Flat cable bands follow a gantry at 20 m/s², and this part gives their moving end a firm seat outside the gantry's side. It hangs under a flat bed that has two M4 threads, 60 mm apart and 19 mm in from the bed's edge; 48 mm outward from those threads stand the three M4 screws of a clamp bar, 54 mm apart, and the bar, 22 x 122 mm, ends 5 mm beyond them. Two bands, each 45 x 6 mm with their middles 51 mm apart, lie on the bar with their upper faces 14 mm below the bed and run back under the bed, they pull with about 13 N, cables nearby need a place for ties, and 50 parts a year go into clean rooms.

A plain block does this job: its top meets the bed and its underside presses on the bands, so it is 14 mm thick. The 13 N hardly load it. I mill it from 6061 and tumble it because the bands touch it.

It is 122 mm wide, as long as the clamp bar, and 59 mm deep, so that it reaches from behind the bed's threads to the bar's outer edge. The two M4 heads that hold it are sunk by 4.5 mm from below. They lie over the bands' way, and a standing head would wear the jackets.

The bar's screws find their threads in the block itself. Three 4.5 mm holes lead from the outer end face into a slot of 11 x 76 mm, so a cable tie can be threaded in at the end and out through the slot. The middle screw's thread ends in one of these holes. The upper side edges are bevelled by 12 x 8 mm.

The model, in build123d:

```python
"""Cable bracket. x runs outward from the middle of the clamp bar, which lies 42 mm outward from the bed's threads; z = 0 is the bed's underside."""

from build123d import *

UP = (0, 0, 1)
DOWN = (0, 0, -1)
EAST = (1, 0, 0)
WEST = (-1, 0, 0)
REAR = (0, 1, 0)
CUT = Mode.SUBTRACT


def both(*values):
    return [side * v for v in values for side in (-1, 1)]


def row(count, pitch, middle=0):
    return [middle + (k - (count - 1) / 2) * pitch for k in range(count)]


def grid(*axes):
    xs, ys, zs = (a if isinstance(a, (list, tuple)) else [a] for a in axes)
    return [(x, y, z) for x in xs for y in ys for z in zs]


def level(points, z):
    return [(p[0], p[1], z) for p in points]


CLEAR = {3: 3.4, 4: 4.5, 5: 5.5, 6: 6.6, 8: 9, 10: 11, 12: 13.5, 16: 17.5}
COUNTERBORE = {3: 6, 4: 8, 5: 10, 6: 11, 8: 15, 10: 18}
SUNK = {3: 3.2, 4: 4.5, 5: 5}  # depth of a counterbore
BRACKET_T = 14
BRACKET_FROM = -48
BRACKET_SCREWS = grid(-42, both(30), 0)
BRACKET_BEVEL, BRACKET_SLOT, BRACKET_SLOT_X, TIE_HOLES, TIE_HOLE_D, TIE_HOLE_Z = (12, 8), (11, 76, 3), -4, row(3, 30), 4.5, -5
BAR_W = 22
BAR_L = 122
BAR_SCREWS = grid(6, row(3, 54), 0)


def facing(point, way):
    return Plane(origin=point, z_dir=way).location


def bosses(points, way, d, length, mode=Mode.ADD):
    with Locations(*[facing(p, way) for p in points]):
        Cylinder(d / 2, length, align=(Align.CENTER, Align.CENTER, Align.MIN), mode=mode)


def holes(points, way, d, depth):
    bosses(points, way, d, depth, CUT)


def cleared(points, way, m, depth, sunk=0):
    """Clearance holes, counterbored by sunk."""
    holes(points, way, CLEAR[m], depth)
    if sunk:
        holes(points, way, COUNTERBORE[m], sunk)


def outline(*corners):
    """A sketch through (u, v) or (u, v, radius)."""
    turn = sum(a[0] * b[1] - b[0] * a[1] for a, b in zip(corners, corners[1:] + corners[:1]))
    with BuildSketch() as s:
        Polygon(*[c[:2] for c in corners][::1 if turn > 0 else -1], align=None)
        for u, v, r in (c for c in corners if len(c) == 3):
            fillet(s.vertices().sort_by_distance((u, v, 0))[0], r)
    return s.sketch


def rounded(w, h, r, *middles):
    with BuildSketch() as s:
        with Locations(*(middles or [(0, 0)])):
            RectangleRounded(w, h, r)
    return s.sketch


def mirrored(*corners):
    """The corners of one half, and their images across the v axis."""
    return (*corners, *[(-c[0], *c[1:]) for c in corners[::-1]])


def prism(sketch, axis, start, end, mode=Mode.ADD):
    """Extrudes along x (sketch in y, z), y (x, z) or z (x, y)."""
    plane, way = {"x": (Plane.YZ, EAST), "y": (Plane.XZ, REAR), "z": (Plane.XY, UP)}[axis]
    extrude(Pos(Vector(way) * start) * (plane * sketch), amount=end - start, dir=way, mode=mode)


with BuildPart() as p:
    prism(outline(*mirrored((BAR_L / 2, -BRACKET_T), (BAR_L / 2, -BRACKET_BEVEL[1]), (BAR_L / 2 - BRACKET_BEVEL[0], 0))), "x", BRACKET_FROM, BAR_W / 2)
    prism(rounded(*BRACKET_SLOT, (BRACKET_SLOT_X, 0)), "z", -BRACKET_T, 0, CUT)
    cleared(level(BRACKET_SCREWS, -BRACKET_T), UP, 4, BRACKET_T, SUNK[4])
    holes(BAR_SCREWS[::2], DOWN, 4, BRACKET_T)
    holes(level(BAR_SCREWS[1:2], TIE_HOLE_Z), DOWN, 4, BRACKET_T)  # it ends in the middle tie hole
    holes(grid(BAR_W / 2, TIE_HOLES, TIE_HOLE_Z), WEST, TIE_HOLE_D, 10)

result = p.part
```
